A wheeled ultrasound cart with a long arm needs at least 20 kg low down, in a piece that is also the floor of its frame and passes on the 180 N m of a sideways push. From the cart's centre, with x rearward and y across, four 30 mm square steel uprights stand on it at x −135 and 215, y ±158; a 312 × 202 mm keel weight hangs under it at (20, 0); the base below holds it by M8 screws from beneath at x −85 and 165, y ±145; an 8 kg transformer sits on one M8 screw at (40, 0); four M4 earth screws enter from above at (−160, −85), (−165, −40), (105, 125) and (45, −150); and a socket panel hangs on three M4 screws in its front edge at y −125, 0 and 105. Cover fixings leave x −199 to 272 and y ±178 free, and 150 are needed a year.

Weight and floor in one piece call for thick plate. Mild steel S235 is cheap, dense, and welds to the uprights and the keel weight.

- **Size:** 441 × 352 × 20 mm weighs 44.1 × 35.2 × 2 cm³ × 7.85 g = 24.4 kg.
- **Outline:** x −197 to 244 and y ±176 carries each upright on its whole foot, with 3 mm to spare at the sides, and clears the cover fixings by 2 mm.
- **Threads:** at 20 mm the M8 holes are tapped right through and need no nuts. The push loads the screws by about 180 / 0.29 = 620 N a side, which is little for M8.
- **Front edge:** the plate is thick enough for M4 threads, 12 mm deep at mid-thickness, so the panel needs no brackets.
- **Earth points:** four blind M4 threads, 10 mm deep.

The outline is laser cut, with 12 mm corners; the holes are drilled and tapped afterwards.

The part in CadQuery (millimetres):

```python
"""Ballast plate."""

import cadquery as cq

BASE_TOP = 170
BALLAST_T, BALLAST_FRONT, BALLAST_REAR, BALLAST_HALF = 20, -197, 244, 176


def grid(w, h, at=(0, 0)):
    return [(at[0] + a * w / 2, at[1] + b * h / 2) for a in (-1, 1) for b in (-1, 1)]


PITCH = {4: 0.7}
TAP_DRILL = {4: 3.3}

FRAME_SCREWS = grid(250, 290, (40, 0))
TRANSFORMER_AT = (40, 0)
PANEL_SCREWS = [(y, BASE_TOP + BALLAST_T / 2) for y in (-125, 0, 105)]
FRAME_EARTHS = [(-160, -85), (-165, -40), (105, 125), (45, -150)]

plate = (
    cq.Workplane("XY")
    .center((BALLAST_REAR + BALLAST_FRONT) / 2, 0)
    .rect(BALLAST_REAR - BALLAST_FRONT, 2 * BALLAST_HALF)
    .extrude(BALLAST_T)
    .edges("|Z")
    .fillet(12)
)

plate = (
    plate.faces(">Z")
    .workplane(origin=(0, 0, BALLAST_T))
    .pushPoints(FRAME_SCREWS + [TRANSFORMER_AT])
    .hole(8)
)

# a blind thread is drilled three pitches deeper
plate = (
    plate.faces(">Z")
    .workplane(origin=(0, 0, BALLAST_T))
    .pushPoints(FRAME_EARTHS)
    .cboreHole(TAP_DRILL[4], 4, 10, 10 + 3 * PITCH[4])
)
plate = (
    plate.faces("<X")
    .workplane(origin=(BALLAST_FRONT, 0, -BASE_TOP))
    .pushPoints([(-y, z) for y, z in PANEL_SCREWS])
    .cboreHole(TAP_DRILL[4], 4, 12, 12 + 3 * PITCH[4])
)

result = plate
```
